- Job: turns a toy motor's drive through a right angle at 3.75:1 and drives the next wheel.
- Datum: z runs along a fixed 2 mm steel pin, from the face of the 4.8 mm case boss that the gear stands on.
- Motor pinion: PA6, 8 teeth, module 0.5, 20°, shift +0.3, tip radius 2.6. Its axis crosses the pin squarely at z 9.4; its teeth lie 5.0 to 9.5 mm from the pin. Its 2 mm shaft runs on to 2.5 mm from the pin's axis, with its underside at z 8.4.
- Next wheel: PA6, 34 teeth, module 0.5, shift −0.3, tip radius 8.85, 11 mm away, z 2.5 to 4.9. Its 3.9 mm hub goes on up to z 7.2.
- Cover boss above: 4.3 mm diameter, face at z 7.95.
- A case rib offers support at z 5.3 under the motor mesh, from radius 6.8 outward.
- A screw tube of the case, 7.28 mm across, stands beside the gear over its whole height, its axis 12.57 mm from the pin's.
- Load: 5 mN m when jammed; 2,500 rpm, greased.
- 200,000 a year.

Both mating gears are PA6, so I mould this one in acetal, which runs well against it. The ratio asks for 30 face teeth, and 11 mm centres with a 34-tooth wheel ask for a 10-tooth pinion, shifted +0.3 against undercut. Jammed, that pinion carries 5 / 2.5 = 2 N, which is little for 2.4 mm of shared face.

The crown teeth lie between radii 7.4 and 8.7 and rise to z 7.72. The motor pinion reaches down to z 6.8, so they overlap by 0.92 mm, with 0.2 mm left at the root. Their flanks change along the radius, as the rack that rolls with the pinion does. The disc's back is at z 5.4, just 0.1 mm above the rib, which stops it tipping. The disc is 17.6 mm across and must not grow: it clears the next wheel's hub by 11 − 1.95 − 8.8 = 0.25 mm, and the screw tube by 12.57 − 3.64 − 8.8 = 0.13 mm, of which play in the bore can take 0.05 mm.

The upper hub is 8.4 mm across. That leaves a ring outside the 4.3 mm boss for three gates, off the running face, and stays 0.8 mm clear of the pinion's end. The motor's shaft passes 0.6 mm above this hub, or 0.45 mm when the gear has risen by its end play, so what the gates leave standing must be lower than that. It stops at z 7.8 for 0.15 mm of end play. The bore is 2.1 mm.

The part in CadQuery (millimetres):

```python
"""Crown gear."""

import math
import cadquery as cq

PIN_RUN = 2.1
MODULE, SHIFT, BACKLASH = 0.5, 0.3, 0.1
Z_MOTOR = 8
Z_CROWN = 30
Z_PINION = 10
MOTOR_X = 47.6
GEAR_X = 37.8
GEAR_STEP = 2.9
HUB_D = 3.9
END_PLAY = 0.15
CROWN_HUB_D = 8.4
CROWN_TIP_OFF = 1.68
CROWN_ROOT_OFF = 2.8
CROWN_FACE = (7.4, 8.7)
HUB_END = 46
CROWN_X, CROWN_BACK = 38.2, GEAR_X + 2 * GEAR_STEP


def boss(start, end, d):
    return cq.Workplane("XY", origin=(0, 0, start)).circle(d / 2).extrude(end - start)


PRESSURE = math.radians(20)


def half_tooth(teeth, shift, radius):
    """Half the angle of an involute tooth at that radius."""
    pitch, involute = MODULE * teeth / 2, lambda a: math.tan(a) - a
    thick = MODULE * (math.pi / 2 + 2 * shift * math.tan(PRESSURE)) - BACKLASH / 2
    return thick / 2 / pitch + involute(PRESSURE) - involute(math.acos(min(1, pitch * math.cos(PRESSURE) / radius)))


def spur(teeth, shift, start, end):
    """A toothed wheel with its first tooth on +x."""
    pitch = MODULE * teeth / 2
    tip, root = pitch + MODULE * (1 + shift), pitch - MODULE * (1.25 - shift)
    foot = pitch * math.cos(PRESSURE)
    middle = (foot + tip) / 2

    def flank(k, side, r):
        angle = 2 * math.pi * k / teeth + side * half_tooth(teeth, shift, r)
        return r * math.cos(angle), r * math.sin(angle)

    wheel = cq.Workplane("XY", origin=(0, 0, start)).moveTo(*flank(0, -1, root))
    for k in range(teeth):
        if k:
            wheel = wheel.lineTo(*flank(k, -1, root))
        wheel = (
            wheel.lineTo(*flank(k, -1, foot))
            .threePointArc(flank(k, -1, middle), flank(k, -1, tip))
            .lineTo(*flank(k, 1, tip))
            .threePointArc(flank(k, 1, middle), flank(k, 1, foot))
            .lineTo(*flank(k, 1, root))
        )
    return wheel.close().extrude(end - start)


CROWN_ROOT, CROWN_TIP = MOTOR_X - CROWN_ROOT_OFF - CROWN_X, MOTOR_X - CROWN_TIP_OFF - CROWN_X


def crown_section(radius):
    """At each radius a crown tooth is the rack that runs with the motor's pinion there."""
    rolling = radius * Z_MOTOR / Z_CROWN
    flank = math.tan(math.acos(MODULE * Z_CROWN / 2 * math.cos(PRESSURE) / radius))
    half = math.pi * radius / Z_CROWN - rolling * half_tooth(Z_MOTOR, SHIFT, rolling) - BACKLASH / 2
    line = MOTOR_X - rolling - CROWN_X
    root, tip = [half + (line - z) * flank for z in (CROWN_ROOT, CROWN_TIP)]
    corners = [(-root, CROWN_ROOT), (root, CROWN_ROOT), (tip, CROWN_TIP), (-tip, CROWN_TIP)]
    return cq.Wire.makePolygon([cq.Vector(radius, y, z) for y, z in corners], close=True)


def make_crown_gear():
    top, back = HUB_END - CROWN_X, CROWN_BACK - CROWN_X
    tooth = cq.Solid.makeLoft([crown_section(radius) for radius in (CROWN_FACE[0], sum(CROWN_FACE) / 2, CROWN_FACE[1])])
    teeth = cq.Workplane("XY").polarArray(0, 0, 360, Z_CROWN).eachpoint(lambda loc: tooth.moved(loc))
    return (
        boss(0, back, HUB_D)
        .union(spur(Z_PINION, SHIFT, back - GEAR_STEP - END_PLAY, back))
        .union(boss(back, CROWN_ROOT, 2 * CROWN_FACE[1] + 0.2))
        .union(teeth)
        .union(boss(CROWN_ROOT, top, CROWN_HUB_D))
        .cut(boss(0, top, PIN_RUN))
    )


result = make_crown_gear()
```
